This wheel centre joins a small robot's gearmotor to its tyre, carries up to 1.2 N and passes up to 0.038 N m both ways without backlash. The shaft is 3 mm across and 2.5 over its flat; measured from the gearbox face, the flat begins at 0.6 mm, the shaft ends at 9.7 and the wheel's outer face may reach 9.9. Up to 5.1 mm from that face there is a round passage of only 13 mm, open to a tool from below at 3.6 mm; beyond it sits a tyre 4 mm wide with a 29.7 mm bore and an inner groove 31 mm across and 1.6 wide. The gearbox must not be hammered, the wheel has to come off for service, and 100 a year are wanted for indoor use.

Since the hub can't be forced on, the D-bore has 0.2 mm of play, and something must take that play out. I put it all on the side opposite the flat, where an M2 set screw pushes the shaft's flat against the bore's. The wheel then runs true and without backlash.

At 0.04 N m the screw pushes with about 100 N. A plastic thread would creep, so a steel nut slides into a slot from the collar's end and bears outward on solid plastic. The nut is chamfered, and its bearing face may be only 3.1 mm across; round the 2.3 mm screw hole that leaves 3.4 mm², so 100 N makes up to 29 MPa. PETG bears that but creeps under it, so the screw must be tightened again after a day and at each service. The flats stay shut down to 34 N: 0.038 N m over half the flat's width, 1.12 mm. The collar is 12 mm across, which leaves 0.5 mm all round in the passage.

The rim is 30 mm across, so the tyre grips with 0.15 mm all round. A bead 0.5 mm high sits in its groove and stops it walking off. Six 4.6 mm holes lighten the disc's look. It is printed solid in PETG with the axis upright, which keeps bore and rim round.

The part in CadQuery (millimetres):

```python
"""Hub. Axis z, pointing out of the robot, from the shaft's shoulder; the set screw, at +y, presses the shaft's flat onto the flat of the bore."""

import math

import cadquery as cq

PLAY, CLOSE_PLAY = 0.2, 0.1
LEAD_IN = 0.3
CLEAR_D = 2.3
WIDTH = 49
SIDE_X = WIDTH / 2
HUB_D = 30
HUB_T = 3.6
HUB_HOLES, HUB_HOLE_D, HUB_HOLE_CIRCLE = 6, 4.6, 20
CAP_D, CAP_H = 11, 0.2
BEAD_W, BEAD_H = 1.6, 0.5  # keeps the tyre on its rim
COLLAR_D = 12
SET_SCREW_AT = 3
NUT_AF, NUT_T, NUT_SEAT = 4, 1.6, 4.2  # ISO 4032 M2, and how far from the axle its shoulder lies
NUT_SLOT = NUT_AF + CLOSE_PLAY
MOTOR_X = 7.7
GEARBOX_T = 13.8
SHAFT_D = 3
SHAFT_FLAT = 1
SHAFT_SHOULDER = 0.6
GEARBOX_X = MOTOR_X + GEARBOX_T / 2
HUB_X = GEARBOX_X + SHAFT_SHOULDER
HUB_L = SIDE_X - HUB_X


def d_profile(radius, y=0):
    """A circle about (0, y), cut off at the shaft's flat."""
    half = math.sqrt(radius**2 - (SHAFT_FLAT + y) ** 2)
    return (
        cq.Workplane("XY")
        .moveTo(-half, -SHAFT_FLAT)
        .lineTo(half, -SHAFT_FLAT)
        .threePointArc((0, y + radius), (-half, -SHAFT_FLAT))
        .close()
    )


face = HUB_L - CAP_H
middle, rim = face - HUB_T / 2, HUB_D / 2
hub = (
    cq.Workplane("XZ")
    .polyline([
        (0, 0), (COLLAR_D / 2, 0), (COLLAR_D / 2, face - HUB_T), (rim, face - HUB_T),
        (rim, middle - BEAD_W / 2), (rim + BEAD_H, middle), (rim, middle + BEAD_W / 2),
        (rim, face), (CAP_D / 2, face), (CAP_D / 2, HUB_L), (0, HUB_L),
    ])
    .close()
    .revolve(360, (0, 0), (0, 1))
)
holes = (
    cq.Workplane("XY")
    .polarArray(HUB_HOLE_CIRCLE / 2, 0, 360, HUB_HOLES)
    .circle(HUB_HOLE_D / 2)
    .extrude(HUB_L)
)
hub = hub.cut(holes)

# for a 3 mm D-shaft, 2.5 over the flat; the play lies on the screw's side, so that the wheel runs true
hub = hub.cut(d_profile((SHAFT_D + PLAY) / 2, PLAY / 2).extrude(HUB_L))
# lead-in, which leaves the flat whole to stop on the shaft's shoulder
hub = hub.cut(d_profile((SHAFT_D + PLAY) / 2 + LEAD_IN).extrude(2 * LEAD_IN, taper=45))

# The nut slides in from the collar's end, and bears outward on solid plastic
nut_r = NUT_SLOT / math.sqrt(3)  # to a corner
nut_slot = (
    cq.Workplane("XZ", origin=(0, NUT_SEAT, 0))
    .polyline([
        (-NUT_SLOT / 2, 0),
        (NUT_SLOT / 2, 0),
        (NUT_SLOT / 2, SET_SCREW_AT + nut_r / 2),
        (0, SET_SCREW_AT + nut_r),
        (-NUT_SLOT / 2, SET_SCREW_AT + nut_r / 2),
    ])
    .close()
    .extrude(NUT_T + PLAY)
)
set_screw = (
    cq.Workplane("XZ", origin=(0, 0, SET_SCREW_AT))
    .circle(CLEAR_D / 2)
    .extrude(-COLLAR_D / 2)
)
hub = hub.cut(nut_slot).cut(set_screw)

result = hub
```
